Two of a toy quadcopter's four rotors turn clockwise, seen from above; this is their propeller. Datum: the pod's flat top, on the motor axis.

- Shaft: 1.0 mm diameter, standing 5 mm above the datum. The propeller must hold by itself and still pull off for replacement.
- Nothing may rub on the pod's top.
- Neighbouring rotor axes are 100 mm away; keep within 45 mm radius.
- When the craft is folded, the blades lie over a roof whose highest point is 0.2 mm above the datum.
- Lift: 0.15 N in hover for about 1.2 mN m; up to 17,000 rpm and 2 mN m.
- It will strike walls, furniture and fingers.
- 400,000 a year, at toy cost.

Strikes decide the material: polypropylene bends and springs back where a stiffer plastic would chip. It is injection moulded in one piece, with two blades and no hinges.

The radius is 37.5 mm, which leaves 25 mm between neighbouring discs of the same size. The blades twist from 18° at 12 mm radius to about 9° at the tip, since the tip moves faster. Sections are cambered, 0.8 mm thick, and bevelled to edges of about 0.3 mm; near the hub and at the tip's end the edges stay up to 0.8 mm thick. They slope for clockwise rotation.

The hub is 4.2 mm across and 5.7 mm high. Its 0.97 mm bore presses onto the 1.0 mm shaft and has a small cone at its mouth to start it. The bore is 4.4 mm deep, so the shaft meets its floor while the hub is still 0.6 mm above the pod. That sets the height without a gauge. The blades leave the hub high enough to pass over the roof when folded.

The model, in CadQuery:

```python
"""Propeller B. Turns clockwise, seen from above. z = 0 is the hub's foot, 0.6 mm above the datum."""

import math
import cadquery as cq

POD_WALL = 0.6
PLAY = 0.1  # how far the blade sheet overhangs the plan that trims it
SEAM = 27
CAP_TOP = 11.3
SHAFT_D = 1
SHAFT_L = 5
BUSH_H = 0.6
SHAFT_GRIP = 0.03
MOTOR_FACE = CAP_TOP - POD_WALL
PROP_R = 37.5
HUB_D, HUB_H, HUB_Z, HUB_EYE_D, HUB_EYE_H = 4.2, 5.7, 38.9, 1.8, 0.6
SHAFT_SEAT = SEAM + MOTOR_FACE + BUSH_H + SHAFT_L - HUB_Z  # the shaft's end stops on the bore's floor
BLADE_CAMBER = 0.012
BLADE_T, BLADE_EDGE, BLADE_BEVEL = 0.8, 0.25, 1.5
BLADE_PLAN = [(1, 1.6), (12, 5.2), (35, 2.8), (PROP_R, 1.8), (PROP_R, -2.6), (4.5, -7.3), (3.2, -2.4), (1, -1.6)]
BLADE_ROUNDS = [(1, 10), (2, 3), (3, 1), (4, 1.5), (5, 0.6)]
BLADE_ROWS = [(0.8, 4.3, 20), (12, 3.8, 18), (24, 4.0, 13), (39, 4.3, 8.5)]  # radius, height in the hub, pitch angle


def tan(degrees):
    return math.tan(math.radians(degrees))


def prism(points, rounds=(), half=60):
    """A polygon with some corners rounded (index, radius), extruded both ways."""
    body = cq.Workplane("XY").polyline(points).close().extrude(half, both=True)
    for index, radius in rounds:
        body = body.edges(cq.selectors.NearestToPointSelector((*points[index], 0))).fillet(radius)
    return body


def bore(d, z0, z1):
    return cq.Workplane("XY", origin=(0, 0, z0)).circle(d / 2).extrude(z1 - z0)


def blade_point(row, y, lift=0.0):
    """On the cambered middle line of the section at one radius."""
    r, height, pitch = row
    return r, y, height + lift + y * tan(pitch) - BLADE_CAMBER * y * y


def blade_edges(r):
    """Just outside the trailing and the leading edge."""
    return [y0 + (y1 - y0) * (r - r0) / (r1 - r0) + way * PLAY for (r0, y0), (r1, y1), way in ((*BLADE_PLAN[4:6], -1), (*BLADE_PLAN[1:3], 1))]


def blade_sheet():
    """Cambered sections, bevelled from both faces toward both edges."""
    sections = []
    for row in BLADE_ROWS:
        tail, nose = blade_edges(row[0])
        low, high = ([blade_point(row, y, way * BLADE_T / 2) for y in (tail + BLADE_BEVEL, (tail + nose) / 2, nose - BLADE_BEVEL)] for way in (-1, 1))
        front, back = ([blade_point(row, y, way * BLADE_EDGE / 2) for way in (-1, 1)] for y in (nose, tail))
        ends = [cq.Wire.makePolygon([low[k], *edge, high[k]]) for k, edge in ((2, front), (0, back))]
        sections.append(cq.Wire.assembleEdges([cq.Edge.makeThreePointArc(*low), *ends[0].Edges(), cq.Edge.makeThreePointArc(*high), *ends[1].Edges()]))
    return cq.Workplane(obj=cq.Solid.makeLoft(sections))


def make_propeller_a():
    """Turns anticlockwise, seen from above."""
    blade = blade_sheet().intersect(prism(BLADE_PLAN, BLADE_ROUNDS))
    hub = (
        cq.Workplane("XZ")
        .polyline([(0, 0), (HUB_D / 2 - 0.2, 0), (HUB_D / 2, HUB_H / 2), (HUB_D / 2, HUB_H), (0, HUB_H)])
        .close()
        .revolve(360, (0, 0, 0), (0, 1, 0))
    )
    return (
        hub.union(blade)
        .union(blade.rotate((0, 0, 0), (0, 0, 1), 180))
        .cut(bore(SHAFT_D - SHAFT_GRIP, 0, SHAFT_SEAT))
        .cut(bore(HUB_EYE_D, HUB_H - HUB_EYE_H, HUB_H))
        .cut(cq.Workplane(obj=cq.Solid.makeCone(SHAFT_D / 2 + 0.3, SHAFT_D / 2 - 0.1, 0.4)))
    )


result = make_propeller_a().mirror("XZ")
```
